The first reduction in a winch servo takes a motor pinion of 10 teeth, module 0.3, profile shift +0.4, down by 5:1 at 9 mm centres. We need the wheel. It turns at 2,840 rpm in grease and sees 5.6 N at its teeth at stall. It drives a coaxial pinion of 12 teeth, module 0.3, shift +0.3, whose end is turned down to 3.8 mm over the tips to take it. Measured from the gear deck, the space runs from 0.3 to 2 mm high and out to 7.9 mm radius. The housing is moulded: after bearing play, the centres may close by 0.08 mm. Quantity: 20,000 a year.

With 10 teeth driving and 5:1 asked, the wheel has 50 teeth. A shift of -0.4 balances the pinion's and keeps the 9 mm centres. The standard tip diameter is 15.36 mm; I turn the blank to 15.3 mm, for the clearance worked out below. Both are inside the 15.8 mm available.

The load is light: 5.6 N on a 1.2 mm face. Brass C360 is enough, and it turns and hobs quickly.

The hole is broached to the shape of the pinion's turned-down teeth, 0.03 mm tight over their tips and 0.01 mm on the flanks. The teeth key the wheel, so torque doesn't depend on the press fit alone. A 120° countersink leads the pinion in.

Closing the centres by 0.08 mm uses up 2 × 0.08 × tan 20° = 0.058 mm of backlash. I thin the wheel's teeth by 0.06 mm, and leave the small pinion's teeth at full thickness.

The tips run out of room first. With the standard diameters, 15.36 mm over the wheel's tips and 14.01 mm at its roots, the tips of both gears clear the roots by 0.075 mm at 9 mm centres, and bottom by 0.005 mm when the centres close by 0.08 mm. So the blank is turned to 15.3 mm, and the hob, fed 0.08 mm deeper to thin the teeth, takes the root diameter down to 13.85 mm. With the centres closed by 0.08 mm, the wheel's tips then keep 0.025 mm from the pinion's roots, and the pinion's tips 0.075 mm from the wheel's. The shorter teeth lower the contact ratio at 9 mm centres from 1.44 to 1.36, which is still ample.

The model, in CadQuery:

```python
"""First wheel; z = 0 on its underside, which runs 0.4 mm above the gear deck."""

from math import acos, cos, pi, radians, sin, tan
import cadquery as cq

WHEEL_1 = (0.3, 50, -0.4)
PINION_1 = (0.3, 12, 0.3)
PRESSURE_ANGLE = 20
BACKLASH = 0.06
TIP_CUT = 0.06  # off the standard tip diameter, so that the tips don't bottom when the centres close


def tip_d(gear):
    module, teeth, shift = gear
    return module * (teeth + 2 + 2 * shift)


def root_d(gear):
    module, teeth, shift = gear
    return module * (teeth - 2.5 + 2 * shift)


BREAK = 0.1
PRESS = 0.03
FLANK_PRESS = 0.01
SOCKET_SINK = 120  # the countersink that leads a pinion's stub into its wheel
FACE_1 = 1.2
STUB_1_D = 3.8


def turned(profile):
    """The solid of a closed (diameter, z) profile."""
    points = [(d / 2, z) for d, z in profile]
    return cq.Workplane("XZ").polyline(points).close().revolve(360, (0, 0, 0), (0, 1, 0))


def polar(r, angle):
    return r * cos(angle), r * sin(angle)


def half_tooth(gear, r, backlash=0):
    """Half the angle that an involute tooth takes up at radius r."""
    module, teeth, shift = gear
    a = radians(PRESSURE_ANGLE)
    b = acos(min(1, module * teeth / 2 * cos(a) / r))
    return (pi / 2 + 2 * shift * tan(a) - backlash / module) / teeth + tan(a) - a - tan(b) + b


def toothed(gear, backlash=0):
    """Outline of a spur gear with round roots, one tooth on +x."""
    module, teeth, _ = gear
    sink = backlash / 2 / tan(radians(PRESSURE_ANGLE))  # the hob goes deeper to thin the teeth
    root, tip = root_d(gear) / 2 - sink, tip_d(gear) / 2
    start = max(root + module / 4, module * teeth / 2 * cos(radians(PRESSURE_ANGLE)))
    radii = [start + (tip - start) * (k / 4) ** 1.5 for k in range(5)]
    flank = [(r, half_tooth(gear, r, backlash)) for r in radii]
    half_start, half_tip = flank[0][1], flank[-1][1]
    outline = cq.Workplane("XY").moveTo(*polar(start, -half_start))
    for k in range(teeth):
        mid = 2 * pi * k / teeth
        outline = (
            outline.spline([polar(r, mid - h) for r, h in flank[1:]], includeCurrent=True)
            .threePointArc(polar(tip, mid), polar(tip, mid + half_tip))
            .spline([polar(r, mid + h) for r, h in flank[-2::-1]], includeCurrent=True)
            .threePointArc(polar(root, mid + pi / teeth), polar(start, mid + 2 * pi / teeth - half_start))
        )
    return outline.close()


def stub_socket(pinion, stub_d):
    """Corners of the broached hole that grips a pinion's turned-down teeth on their tips and flanks."""
    inner, outer = root_d(pinion) / 2 + 0.4 * pinion[0], (stub_d - PRESS) / 2
    flank = [(r, half_tooth(pinion, r, FLANK_PRESS)) for r in (inner, (inner + outer) / 2, outer)]
    tooth = [(r, -h) for r, h in flank] + [(outer, 0)] + flank[::-1] + [(root_d(pinion) / 2 + 0.1 * pinion[0], pi / pinion[1])]
    return [polar(r, 2 * pi * k / pinion[1] + h) for k in range(pinion[1]) for r, h in tooth]


def pilot_d(pinion):
    """The drilled hole that the broach opens out for this pinion."""
    return round(root_d(pinion), 1)


def socket_mouth(pinion, stub_d, z):
    """The countersink in a wheel's upper face."""
    mouth, pilot = stub_d + BREAK, pilot_d(pinion)
    return [(mouth, z), (pilot, z - (mouth - pilot) / 2 / tan(radians(SOCKET_SINK / 2)))]


def rim(gear, face, bore):
    d = tip_d(gear) - TIP_CUT  # the blank's diameter tops the teeth
    return [(bore, 0), (d - 2 * BREAK, 0), (d, BREAK), (d, face - BREAK), (d - 2 * BREAK, face)]


WHEEL_1_BLANK = rim(WHEEL_1, FACE_1, pilot_d(PINION_1)) + socket_mouth(PINION_1, STUB_1_D, FACE_1)

teeth = toothed(WHEEL_1, BACKLASH).extrude(FACE_1)
socket = cq.Workplane("XY").polyline(stub_socket(PINION_1, STUB_1_D)).close().extrude(FACE_1)

result = turned(WHEEL_1_BLANK).intersect(teeth).cut(socket)
```
